Two of these are needed a year: the loose jaw that presses a 7 mm cable with a soft PUR sheath into a fixed jaw, inside a robot's tail.

- The fixed jaw is flat at the height of the cable's centre. Its groove is 7 mm wide and 2.6 mm deep, with round sides.
- It has M2.5 threads, 7 mm deep, 6.3 mm to each side of the cable, at the middle of its 5 mm thickness.
- Two ears on it stand 18.6 mm apart, with the cable midway.
- Screws are M2.5 × 12 with cylinder heads, and must not come out below the fixed jaw.
- Above the cable's centre there is 10 mm of room, heads included.
- The cable must hold against its own weight and a hand's tug, without cuts in the sheath.

This jaw mirrors the groove, so the closed opening is 7 × 5.2 mm. The sheath loses a fifth of its area and is held at full squeeze over 4 mm of length. The flat faces meet when the screws are tight, which sets the squeeze without a torque wrench.

Height follows from the screws. At 5.5 mm, a 12 mm screw leaves 6.5 mm for the 7 mm thread and doesn't come through. With a 2.5 mm head the stack is 8 mm high, inside the 10 mm allowed. Above the groove 2.9 mm of metal remains, and 2.4 mm at its rounded ends.

It is 18 mm wide, so it drops between the ears with 0.3 mm to each side and can't turn. Holes of 2.7 mm leave about 1.4 mm of metal toward both groove and end; on the flat face the groove's round leaves 1 mm of it.

I have it laser cut from 5 mm 5052-H32 plate, groove included, then drilled through its edge in a jig. Last, the groove's edges are filed round and smoothed with fine emery.

The squeezed sheath bulges over the groove's edges, and sharp ones can cut it. So all of them have a smooth 0.5 mm round, at both ends of the groove and along the flat faces. The ends of the flat faces are rounded too, which leaves no ridge at the groove's corners. Of the 5 mm length, 4 mm is left at full squeeze.

The fixed jaw's groove needs the same 0.5 mm round, and I ask its designer for it. Without it, that jaw's edges can still cut the sheath.

CAD program (CadQuery, mm):

```python
"""Tether saddle. The loose jaw: two screws draw it shut on the tether's sheath.

The origin is on the cable's centre line, at one end of the groove: y points up, and z runs along the cable.
"""

import cadquery as cq

SLIP = 0.3  # radius of the two upper corners
M25_CLEAR = 2.7
TETHER_D = 7
CLAMP_T = 5
CLAMP_GRIP = 5.2
SADDLE_T = 5.5
SADDLE_W = 18
SADDLE_SCREW_Y = 6.3
GROOVE_ROUND = 0.5  # on the edges that the squeezed sheath bulges over
SIDES = (1, -1)


def across_y(y):
    """A sketch plane facing +y: its x and y are the frame's z and x."""
    return cq.Workplane("ZX", origin=(0, y, 0))


groove = cq.Workplane("XY").slot2D(TETHER_D, CLAMP_GRIP).extrude(CLAMP_T)
saddle = (
    cq.Workplane("XY")
    .box(SADDLE_W, SADDLE_T, CLAMP_T, centered=(True, False, False))
    .edges("|Z and >Y")
    .fillet(SLIP)
    .cut(groove)
)

# The groove's sides and the flat faces' ends; the round runs on over the groove's top by itself
rim = cq.selectors.BoxSelector(
    (1 - SADDLE_W / 2, -1, -1),
    (SADDLE_W / 2 - 1, CLAMP_GRIP / 2 - GROOVE_ROUND, CLAMP_T + 1),
)
saddle = saddle.edges(rim).fillet(GROOVE_ROUND)

saddle = (
    saddle.copyWorkplane(across_y(SADDLE_T))
    .pushPoints([(CLAMP_T / 2, s * SADDLE_SCREW_Y) for s in SIDES])
    .hole(M25_CLEAR, SADDLE_T)
)

result = saddle
```
